- A round ear on each side of a robot's head that houses a loudspeaker.
- Datum: centre of a flat seat on the head's side, 106.6 mm across, z outward. At the top the head curves away: the flat ends about 48 mm above the centre, and 53 mm above it the head lies 3.4 mm below the seat's plane.
- The seat is 4 mm thick, with a 64 mm opening and three 3.4 mm holes on a 44 mm radius: one straight to the rear, the others 100 degrees to either side of it.
- Screws come from inside the head.
- Loudspeaker: 50 mm across, 29 deep, with a rim 3 mm thick; 95 g. Visitors stand in front of the robot, not beside it.
- Load: knocks, and up to 100 N from a hand.
- 20 a year, left and right together, painted.

The seat faces sideways but the sound has to go forward. A dome solves that, as its wall faces every way. I take a ball of 53 mm radius with a 2.5 mm wall and aim the loudspeaker inside it 33 degrees off straight ahead.

A ring printed on the inner wall seats the rim, so the speaker is only bonded in. In front of it 40 holes of 3 mm open 283 mm². Slanted holes and an inner ring under a dome would be hard to mould; sintered PA12 takes them as they are.

Three bosses 13 mm high have 2.3 mm pilot holes for tapping screws, so no screw shows outside. Apart from a lip at the top, everything is symmetrical about the plane through the speaker. The lip makes the left ear a mirror image of the right one, which takes no extra tool in sintering.

The ear's flat edge has a radius of 52.9 mm. If it were flat all round, it would overhang the seat by about 5 mm at the top, and leave a gap of up to 3.4 mm that opens into the dome. There the ball's wall runs on below the seat's plane as a lip, up to 2.9 mm deep, that follows the head's curve. It stops 0.2 to 0.5 mm short of the head, so that the ear still bears on the flat.

The model, in build123d:

```python
"""Ear."""

import math
from build123d import *

HEAD_WALL = 2.5
EAR_R = 53
EAR_X = 137
EAR_SEAT_X = 134
GRILLE_TURN, GRILLE_HOLE, GRILLE_RINGS = 33, 3, [(0, 1), (8, 6), (17, 13), (26, 20)]  # degrees from its middle, holes
EAR_SCREW_R = 44
EAR_SCREW_ANGLES = (0, 100, -100)
SPEAKER_D, SPEAKER_RIM, SPEAKER_REACH = 50, 3, 42  # its rim lies close behind the grille, so far from the ear's centre
PILOT = 2.3  # for ST2.9 tapping screws
HEAD_CURVE_R, HEAD_CURVE_AT = 300, (0, -116, -251)  # a ball that runs just outside the head where this curves away at the top
Z = Vector(0, 0, 1)
CUT = Mode.SUBTRACT


def at(origin, z=Z, x=None):
    """The place whose z axis, and x axis if given, point so."""
    return Plane(origin=tuple(origin), z_dir=z, x_dir=x).location


def polar(radius, angle):
    return radius * math.cos(math.radians(angle)), radius * math.sin(math.radians(angle))


def bosses(d, length, places, mode=Mode.ADD):
    """Cylinders that reach from each place along its -z."""
    with Locations(*places):
        Cylinder(d / 2, length, align=(Align.CENTER, Align.CENTER, Align.MAX), mode=mode)


def holes(d, depth, places):
    bosses(d, depth, places, CUT)


def turned(profile, mode=Mode.ADD, axis=Axis.Z):
    """Revolves a profile of (radius, z), or of (x, radius) about the x axis."""
    with BuildSketch(Plane.XZ) as section:
        Polygon(*profile, align=None)
    revolve(section.sketch, axis, mode=mode)


EAR_SCREWS = [polar(EAR_SCREW_R, angle) for angle in EAR_SCREW_ANGLES]
GRILLE = Pos(0, 0, EAR_X - EAR_SEAT_X) * Rot(0, GRILLE_TURN - 90, 0)

r, depth = SPEAKER_D / 2, lambda radius: math.sqrt((EAR_R - HEAD_WALL / 2) ** 2 - radius**2)
with BuildPart() as seat:  # for the loudspeaker's rim
    turned([(r - 1.2, SPEAKER_REACH), (r + 0.1, SPEAKER_REACH), (r + 0.1, SPEAKER_REACH - SPEAKER_RIM), (r + 2.5, SPEAKER_REACH - SPEAKER_RIM),
            (r + 2.5, depth(r + 2.5)), (r - 1.2, depth(r - 1.2))])
with BuildPart() as part:
    with Locations(GRILLE.position):
        Sphere(EAR_R)
        Sphere(EAR_R - HEAD_WALL, mode=CUT)
    with BuildPart(mode=CUT):  # the head: its flat seat, and the curve above this, down to which the wall runs on as a lip
        Box(120, 120, 60, align=(Align.CENTER, Align.CENTER, Align.MAX))
        with Locations(HEAD_CURVE_AT):
            Sphere(HEAD_CURVE_R, mode=Mode.INTERSECT)
    add(GRILLE * seat.part)
    with BuildSketch():
        with Locations(*[Rot(0, 0, angle) * Pos(EAR_SCREW_R + 1.5, 0) for angle in EAR_SCREW_ANGLES]):
            SlotOverall(11.5, 8.5)
    extrude(amount=13)
    holes(PILOT, 11, [at((*p, 0), -Z) for p in EAR_SCREWS])
    holes(GRILLE_HOLE, 4, [GRILLE * Rot(0, 0, 360 * k / count) * Rot(0, angle, 0) * Pos(0, 0, EAR_R + 0.5) for angle, count in GRILLE_RINGS for k in range(count)])

left_ear = part.part.mirror(Plane.XZ)
# The ear on a visitor's right: x points to the rear, and y up
result = part.part
```
